A robot's base joint needs a hard limit at 171° either way. Two identical blocks do it, one in the fixed deck and one in the turning shoulder, both 80 from the vertical axis and, with the joint at zero, half a turn apart. Design that block.

Deck and shoulder faces are 22 apart. Each has a pocket 52.2 long, 12.4 wide and 16 deep, with 5.5 corner radii and two M6 threads 38 apart in its floor. The blocks meet sideways, on a polyurethane buffer about 5 thick that is bonded round the lower one. The drive can push with 280 Nm. Stretched out, the arm swings a 7 kg load round at 990 from the axis, at up to 450° a second. Grease and some water get in. We need 2,000 a year.

At 80 from the axis, 280 Nm is a side force of 3.5 kN. The blocks meet 9° short of face to face, where their centre lines are 80 × tan 9° = 12.7 apart. Take off 5 for the buffer and each nose may be about 8 wide at mid-height.

So the nose tapers from 11 at its root to 5 at its tip. It is 21 high, 1 short of the opposite face. The force acts about 11 above the root, which bends 3,500 × 11 / (12 × 11² / 6) = 160 MPa into it. Wear plate of 450 HB takes that with ease.

It doesn't take a runaway at full speed. The load alone then brings 7 × (0.99 × 7.85)² / 2 = 211 J, but the nose yields at 1,200 MPa, or 26 kN, and 5 mm of buffer at that force would take 130 J at the very most. So the controller's designer is asked for a safety-rated speed limit that lets the joint reach the stop at no more than 60° a second. Load and arm together then bring about 10 J, and the drive's 3.5 kN adds as much over 3 mm of squeeze. 20 J over 3 mm make 6.7 kN on average, and even three times that at the end, 20 kN, doesn't bend the nose. The limit can't wait until the stop is near. At 450° a second load and arm bring 10 × 7.5² = 560 J, and braking them with the drive's 280 Nm takes (560 − 10) / 280 = 1.96 rad, so it has to start falling at least 113° ahead.

The profile is laser cut from 12 mm plate with 2 mm fillets at the root. Rolled plate can measure more than the pocket's 12.4, so any over 12.3 is ground down to 12 first. The bar, 52 × 16, fills its pocket, which takes the side force off the screws. Its ends are milled to length with 5.5 corners to match. Counterbores 6 deep sink the M6 heads flush.

CAD program (FreeCAD, mm):

```python
"""Stop block, lying flat as it is cut: x runs along the bar, y from the pocket's floor up the nose, z through the plate."""

import FreeCAD as App
import Part
from FreeCAD import Vector

CLEAR = {2.5: 2.9, 3: 3.4, 4: 4.5, 5: 5.5, 6: 6.6, 10: 11}
HEAD = {2.5: 4.5, 3: 5.5, 4: 7, 5: 8.5, 6: 10, 10: 16}
STOP_T = 12
STOP_BAR = (52, 16)
STOP_ROUND = 5.5
STOP_PITCH = 38
STOP_HEIGHT = 21
STOP_ROOT = 11
STOP_TIP = 5
STOP_FILLET = 2
STOP_SINK = 6


def stop_blank():
    """Its bar lies on y = 0."""
    end, bar = STOP_BAR[0] / 2, STOP_BAR[1]
    right = [(end, 0), (end, bar), (STOP_ROOT / 2, bar), (STOP_TIP / 2, bar + STOP_HEIGHT)]
    points = [Vector(x, y, 0) for x, y in right + [(-x, y) for x, y in right[::-1]]]
    plan = Part.Face(Part.makePolygon(points + points[:1]))
    part = plan.extrude(Vector(0, 0, STOP_T))

    # the two inner corners at the root of the nose
    roots = [Vector(x, bar, STOP_T / 2) for x in (-STOP_ROOT / 2, STOP_ROOT / 2)]
    edges = [e for e in part.Edges if any(e.CenterOfMass.distanceToPoint(p) < 0.001 for p in roots)]
    part = part.makeFillet(STOP_FILLET, edges)

    # ends of the bar
    edges = [e for e in part.Edges
             if abs(abs(e.CenterOfMass.x) - end) < 0.001 and abs(e.CenterOfMass.y - bar / 2) < 0.001]
    return part.makeFillet(STOP_ROUND, edges)


STOP_SCREWS = [(-STOP_PITCH / 2, STOP_T / 2), (STOP_PITCH / 2, STOP_T / 2)]

cuts = []
for x, z in STOP_SCREWS:
    # fixing screws
    cuts.append(Part.makeCylinder(CLEAR[6] / 2, STOP_BAR[1] + 1, Vector(x, -0.5, z), Vector(0, 1, 0)))
    # counterbore
    cuts.append(Part.makeCylinder((HEAD[6] + 0.4) / 2, STOP_SINK + 1, Vector(x, STOP_BAR[1] - STOP_SINK, z), Vector(0, 1, 0)))

part = stop_blank()
for c in cuts:
    part = part.cut(c)

result = part
Part.show(result)
```
